Solder wire comes off a reel that turns on a fixed, level shaft at the back of the machine. That shaft is yours.

The reel is 50 mm wide, 55 across, bored 18.4, and weighs 0.27 kg full. The shaft is held at one end only, by an M6 screw through a 6.6 mm hole in a 3 mm steel arm; take the arm's face as datum. The reel must not rub on the arm. On its free side a removable ring, 10 mm long and bored 18, keeps it on.

The wire pulls the reel round, a few millimetres at a time. Operators change reels themselves, often without looking. We build 200 a year.

The load is only 0.27 × 9.81 = 2.6 N, so the reel's bore sets the diameter and not strength. At 17.9 mm the shaft leaves the reel 0.5 mm of play and takes the 18 mm ring.

It is turned from 6061 bar and anodised. A shoulder at the foot, 24 across and 3 long, holds the reel off the arm and gives the screw a broad seat. An M6 thread 15 mm deep in that foot takes the one fixing screw.

The length adds up from the datum: 3 for the shoulder, 50 for the reel, 10 for the ring, and 1 for play and a lead-in, 64 mm in all. The free end is chamfered 1 mm, so a reel finds its way on by feel.

The model, in build123d:

```python
"""Spool shaft."""

import math
from build123d import *

X, Y, Z = Vector(1, 0, 0), Vector(0, 1, 0), Vector(0, 0, 1)
CUT = Mode.SUBTRACT
PITCH = {3: 0.5, 4: 0.7, 5: 0.8, 6: 1.0}  # ISO metric coarse
SHAFT_D = 18
SHAFT_L = 64
SHAFT_COLLAR = (24, 3)


def facing(origin, axis, across=None):
    axis = Vector(axis).normalized()
    across = Vector(across) if across else (Y if abs(axis.X) > 0.9 else X)
    return Plane(Vector(origin), (across - axis * across.dot(axis)).normalized(), axis)


def rod(d, start, axis, length, mode=Mode.ADD):
    with Locations(facing(start, axis)):
        Cylinder(d / 2, length, align=(Align.CENTER, Align.CENTER, Align.MIN), mode=mode)


def turned(profile, start=(0, 0, 0), axis=Z, mode=Mode.ADD):
    """Revolves a closed profile of (diameter, length along the axis) points."""
    plane = facing(start, axis)
    section = Face(Wire.make_polygon([plane.from_local_coords((d / 2, 0, z)) for d, z in profile]))
    revolve(section, Axis(plane.origin, plane.z_dir), mode=mode)


def drill_point(d):
    return d / 2 / math.tan(math.radians(70))


def drilled(d, start, axis, depth, lead=0):
    """A blind hole that ends in the drill's point."""
    mouth = [(d + 2 * lead, 0), (d, lead)] if lead else [(d, 0)]
    turned([(0, 0), *mouth, (d, depth), (0, depth + drill_point(d))], start, axis, CUT)


def tapped(m, start, axis, depth):
    """A blind thread, drilled three pitches deeper."""
    rod(m, start, axis, depth, CUT)
    drilled(m - PITCH[m], start, axis, depth + 3 * PITCH[m])


SHAFT_PROFILE, SHAFT_THREAD = [(SHAFT_COLLAR[0], 0), SHAFT_COLLAR, (SHAFT_D - 0.1, SHAFT_COLLAR[1]), (SHAFT_D - 0.1, SHAFT_L - 1), (SHAFT_D - 2.1, SHAFT_L)], 15

with BuildPart() as shaft:
    turned([(0, 0), *SHAFT_PROFILE, (0, SHAFT_L)])
    tapped(6, (0, 0, 0), Z, SHAFT_THREAD)

result = shaft.part
```
